At 60,000 a year, this terminal joins a coil's 1.4 mm copper lead to a meter wire held under an M4 screw, and carries 5 A. Measured down from its wire seat, it passes through a 2 mm plastic roof whose top is at 3 mm and whose two halves close on it from front and rear; the screw enters up to 6.1 mm, a clamping saddle with legs 10.6 mm apart straddles its head, and the coil's insulated rim lies at 12.3 mm. Under the roof the halves also form a pocket that runs from front to rear, 11.9 mm wide and 1.9 high, with side walls and a floor that ends at 8.4 mm. The roof and this pocket must hold the terminal against 1.2 N m of tightening, a 60 N sideways pull on the wire and a 100 N push from the screwdriver, with no more than about 30 MPa on the plastic.

The roof's plastic is the weak partner, so the torque needs a broad hold. Under the roof I put a flange 15 x 12 x 2 mm with R1.5 corners, which the pocket grips 0.1 tight in width and height. Its 12 mm straight sides press at up to 1200 / 48 = 25 MPa, and its flat faces take the push.

C260 brass conducts well enough for 5 A and flows in cold heading. Turning would start from bar at least 18 mm across to leave that flange, which wastes most of the metal at 60,000 a year.

The head is a hexagon 10 across flats, 0.3 mm clear of each saddle leg, and 5 long: 3 above the roof and 2 through it, against the wire's pull. The tail is 7.2 in diameter and ends at 11.5, which leaves 0.8 over the coil. A groove 1.6 wide takes one turn of the lead for soldering. The thread runs 8.3 deep, past the screw's end. Tin plating helps the solder.

CAD program (FreeCAD, mm):

```python
"""Terminal."""

import math

import FreeCAD as App
import Part
from FreeCAD import Vector

WALL = 2
HEX_AF = 10
HEX_H = 3
HEX_FACE_D = 9.4
HEX_L = HEX_H + WALL
FLANGE, FLANGE_T, FLANGE_R = (15, 12), 2, 1.5  # takes torque, push and pull
TERMINAL_L, TAIL_D = 11.5, 7.2
GROOVE_D, GROOVE_W, GROOVE_Z = 5.8, 1.6, 9.8  # the lead is wrapped once round it, then soldered
M4 = 4
TAP_DRILL = 3.3
TAP_DEPTH = 8.3
DRILL_DEPTH = 9.4

corner_r = HEX_AF / 2 / math.cos(math.radians(30))
corners = [
    Vector(corner_r * math.cos(math.radians(a)), corner_r * math.sin(math.radians(a)), -HEX_L)
    for a in range(0, 360, 60)
]
head = Part.Face(Part.makePolygon(corners + corners[:1])).extrude(Vector(0, 0, HEX_L))
head = head.common(
    Part.makeCone(HEX_FACE_D / 2 + HEX_L, HEX_FACE_D / 2, HEX_L, Vector(0, 0, -HEX_L))
)

flange = Part.makeBox(
    FLANGE[0], FLANGE[1], FLANGE_T, Vector(-FLANGE[0] / 2, -FLANGE[1] / 2, -HEX_L - FLANGE_T)
)
flange = flange.makeFillet(FLANGE_R, [e for e in flange.Edges if e.BoundBox.ZLength > FLANGE_T / 2])

tail = Part.makeCylinder(TAIL_D / 2, TERMINAL_L, Vector(0, 0, -TERMINAL_L))
groove_base = Vector(0, 0, -GROOVE_Z - GROOVE_W / 2)
groove = Part.makeCylinder(TAIL_D, GROOVE_W, groove_base).cut(
    Part.makeCylinder(GROOVE_D / 2, GROOVE_W, groove_base)
)

terminal = head.multiFuse([flange, tail]).removeSplitter().cut(groove)
terminal = terminal.cut(Part.makeCylinder(M4 / 2, TAP_DEPTH, Vector(0, 0, -TAP_DEPTH)))
terminal = terminal.cut(Part.makeCylinder(TAP_DRILL / 2, DRILL_DEPTH, Vector(0, 0, -DRILL_DEPTH)))

result = terminal.removeSplitter()
Part.show(result)
```
